Where two sections of our power duct meet, their undersides leave a gap of 20 mm. A fitter closes it with this part, so that no 1 mm wire can enter. It carries only its own weight, indoors.

Measure y from the first housing's end toward the second, x from the middle, and z up from the rails' feet. The floor panels' undersides lie at z 1.5, between rail lips whose edges are at x ±52.5. The rails' feet are hollow and open toward the gap, 8 mm high, their hollows reaching out to x ±64.5. Side ties cross the gap at z 8.4.

M4 threads wait in the first panel at x ±46, y -10. For transport the part hangs from two other M4 threads, 68 mm apart. The feet rest on flat strut, so only screw heads may stand below z 0. We build 2,000 joints a year.

Under the panels there are 1.5 mm down to the strut, so the cover is 1.5 mm galvanised steel DX51D and lies flush with the feet. Its plate is 104.2 mm wide, 0.4 mm clear of each rail lip. It laps the first panel by 16 mm, which holds the screws, and the second by 10 mm.

In the gap itself the plate widens into two wings, 19.2 mm long, with 0.4 mm to each housing. They reach x ±65 and turn up to z 8, just under the ties. The hollow feet thus open into a closed space; a plain flat plate would leave them open at the sides. Every gap stays below the 1 mm of the wire.

Laser cutting and two short bends make the whole part. Of its four 4.5 mm holes, two fix it at the joint. The other two, at x ±34, hang it for transport, and the first panel backs them once it is fitted.

CAD program (FreeCAD, mm):

```python
"""Bottom cover, in the first section's own axes: y 288 and z 8 here are the brief's y 0 and z 0."""

import FreeCAD as App
import Part
from FreeCAD import Vector
import math

SHEET = 1.5
BEND_R = 1.5
BEND_OUT = BEND_R + SHEET
LENGTH = 288  # to the far end
FOOT_Z = 8  # of the rails; the joint covers travel under them
RAIL_START = -20
CORNER_R = 1  # of small blanks
JOINT_Y = 238
JOINT_REACH = 90  # from the next section's own y 0 back to the joint's middle
SECTION_PITCH = JOINT_Y + JOINT_REACH
ROLL_H = 8  # the hollow edges
FOOT_ROLL_X, FOOT_LIP_X = 62, 52.5
COVER_PLAY = 0.4  # all round
COVER_HOLE = 4.5
COVER_SCREW_X, COVER_SCREW_Y = 46, 278
COVER_SCREWS = [(side * COVER_SCREW_X, COVER_SCREW_Y) for side in (-1, 1)]  # of the bottom cover
TOP_SCREW_X, TOP_SCREW_Y = 34, 268  # of the joint's top cover, which travels on the same two threads
TOP_SCREWS = [(side * TOP_SCREW_X, TOP_SCREW_Y) for side in (-1, 1)]
BOTTOM_COVER_Y = (272, 318)
WING_Y = (LENGTH + COVER_PLAY, SECTION_PITCH + RAIL_START - COVER_PLAY)  # wings close the gap between two sections' rails
BOTTOM_COVER_X = (COVER_PLAY - FOOT_LIP_X, FOOT_LIP_X - COVER_PLAY)
STOW_HOLES = [(x, COVER_SCREW_Y) for x, _ in TOP_SCREWS]  # in the bottom cover; once it is fitted, the panel backs them


def sheet_side(y, radius):
    """One side of the folded sheet's section, from left to right, with its bends at the given radius."""
    x, z, top = FOOT_ROLL_X, FOOT_Z + BEND_OUT, FOOT_Z + ROLL_H
    d = radius * math.sqrt(0.5)
    return [
        Part.LineSegment(Vector(-x - radius, y, top), Vector(-x - radius, y, z)).toShape(),
        Part.Arc(Vector(-x - radius, y, z), Vector(-x - d, y, z - d), Vector(-x, y, z - radius)).toShape(),
        Part.LineSegment(Vector(-x, y, z - radius), Vector(x, y, z - radius)).toShape(),
        Part.Arc(Vector(x, y, z - radius), Vector(x + d, y, z - d), Vector(x + radius, y, z)).toShape(),
        Part.LineSegment(Vector(x + radius, y, z), Vector(x + radius, y, top)).toShape(),
    ]


def sheet_section(y):
    """The section of a folded sheet."""
    inner, outer, top = FOOT_ROLL_X + BEND_R, FOOT_ROLL_X + BEND_OUT, FOOT_Z + ROLL_H
    right = Part.LineSegment(Vector(outer, y, top), Vector(inner, y, top)).toShape()
    left = Part.LineSegment(Vector(-inner, y, top), Vector(-outer, y, top)).toShape()
    edges = sheet_side(y, BEND_OUT) + [right] + sheet_side(y, BEND_R)[::-1] + [left]
    return Part.Face(Part.Wire(edges))


# A plate that laps both sections' panels, with a wing to each side
plate = Part.makeBox(
    BOTTOM_COVER_X[1] - BOTTOM_COVER_X[0],
    BOTTOM_COVER_Y[1] - BOTTOM_COVER_Y[0],
    SHEET,
    Vector(BOTTOM_COVER_X[0], BOTTOM_COVER_Y[0], FOOT_Z))
plate = plate.makeFillet(CORNER_R, [e for e in plate.Edges if e.BoundBox.ZLength > SHEET / 2])
wings = sheet_section(WING_Y[0]).extrude(Vector(0, WING_Y[1] - WING_Y[0], 0))
cover = plate.fuse(wings).removeSplitter()

holes = [Part.makeCylinder(COVER_HOLE / 2, SHEET + 2, Vector(x, y, FOOT_Z - 1))
         for x, y in COVER_SCREWS + STOW_HOLES]
cover = cover.cut(holes)

result = cover
Part.show(result)
```
